Mixed process gas leaves a tank at the back of the gas cart and has to reach the outlet valve on the front panel. Design the pipe between them.

All places are in mm from the floor under the cart's middle: x right, y to the rear, z up. The tank's port has its mouth at (144, 172, 467.3) and opens to the right. The valve's mouth is at (90, -253.8, 616) and opens to the rear. Each takes 6.35 tube, 15.2 deep, in a double ferrule.

Keep clear of:
- a pipe that rises from z = 467 at x = 187, y = 148
- two inlet pipes that cross the cart at z = 570, at y = -180 and y = -225
- the switchgear plate at x = 170, whose upper edge is at z = 422

The gas is argon, nitrogen, hydrogen or methane at no more than 1 bar. It goes straight to the process, so rust and dust are not allowed. Yearly need: 60.

The tank's port faces sideways and the valve's faces backward, with other pipes between them, so the route decides this part.

From the tank it runs out to x = 215, which takes it round the rising pipe with at least 24 mm between axes. It then comes forward at the port's own height, 42 mm above the switchgear plate. At y = -90 it turns inward to x = 90 and climbs there, still behind both inlet pipes. The last leg passes over them, 46 mm higher, straight into the valve.

That makes four bends, all square and of 15 mm radius, so one former serves them. One unbroken tube has no joints except at its ends. The legs into the fittings keep over 50 mm straight outside the mouths, which leaves room to slide the nuts back.

The tube is 316L, 6.35 mm outside with a 0.9 mm wall. It does not rust, and 1 bar stresses it by only 0.1 x 6.35 / 1.8 = 0.35 MPa.

CAD program (OpenSCAD, mm):

```openscad
// Outlet pipe.

$fn = 96;
eps = 0.01;

CART = 600;
PANEL_T = 1.2;
VALVES_X = [-180, -90, 90];
VALVE_Z = 616;
GAS_DECK_Z = 400;
MFC_AXIS = 12.7;
TANK_D = 80;
TANK_L = 140;
TANK_X = 50;
TANK_Y = 160;
TANK_PORT = 12;
TANK_DROP = TANK_D / 2 - MFC_AXIS;
// 1/4 inch tube; it enters a double-ferrule fitting by 0.60 inch, to the shoulder
PIPE_D = 6.35;
PIPE_WALL = 0.9;
PIPE_R = 15;
PIPE_IN = 15.2;
PIPE_BORE = PIPE_D - 2 * PIPE_WALL;
VALVE_PORT = 32;
VALVE_SHOULDER = 13;
CONNECTOR_L = 24;

VALVE_Y = -CART / 2 + PANEL_T + VALVE_SHOULDER;
VALVE_SEAT = VALVE_PORT - PIPE_IN;
TANK_SEAT = TANK_L / 2 + CONNECTOR_L - PIPE_IN;
TANK_OUT_Z = GAS_DECK_Z + TANK_D / 2 + TANK_DROP;

function unit(v) = v / norm(v);

// the corners of the centre line
function outlet_run(side, across) =
    let (x = VALVES_X[2], y = TANK_Y + TANK_PORT)
    [[TANK_X + TANK_SEAT, y, TANK_OUT_Z], [side, y, TANK_OUT_Z], [side, across, TANK_OUT_Z], [x, across, TANK_OUT_Z],
     [x, across, VALVE_Z], [x, VALVE_Y + VALVE_SEAT, VALVE_Z]];

// A straight rod from a to b, lengthened by the given amounts at its ends
module straight(a, b, d, before, after) {
    u = unit(b - a);
    translate(a - u * before)
        rotate([0, atan2(norm([u.x, u.y]), u.z), atan2(u.y, u.x)])
            cylinder(d = d, h = norm(b - a) + before + after);
}

// A quarter bend of radius r at the square corner b
module bend(a, b, c, d, r) {
    u = unit(b - a);
    v = unit(c - b);
    w = cross(-v, u);
    o = b + (v - u) * r;
    multmatrix([[-v.x, u.x, w.x, o.x],
                [-v.y, u.y, w.y, o.y],
                [-v.z, u.z, w.z, o.z],
                [0, 0, 0, 1]])
        rotate_extrude(angle = 90)
            translate([r, 0])
                circle(d = d);
}

// A rod through points, with an arc of radius r at each corner
module rounded_path(points, d, r, over = 0) {
    last = len(points) - 1;
    for (i = [0 : last - 1])
        straight(points[i], points[i + 1], d,
                 i == 0 ? over : eps - r,
                 i == last - 1 ? over : eps - r);
    for (i = [1 : last - 1])
        bend(points[i - 1], points[i], points[i + 1], d, r);
}

module bent_tube(points, d, bore, r) {
    difference() {
        rounded_path(points, d, r);
        rounded_path(points, bore, r, over = eps);
    }
}

bent_tube(outlet_run(side = 215, across = -90), PIPE_D, PIPE_BORE, PIPE_R);
```
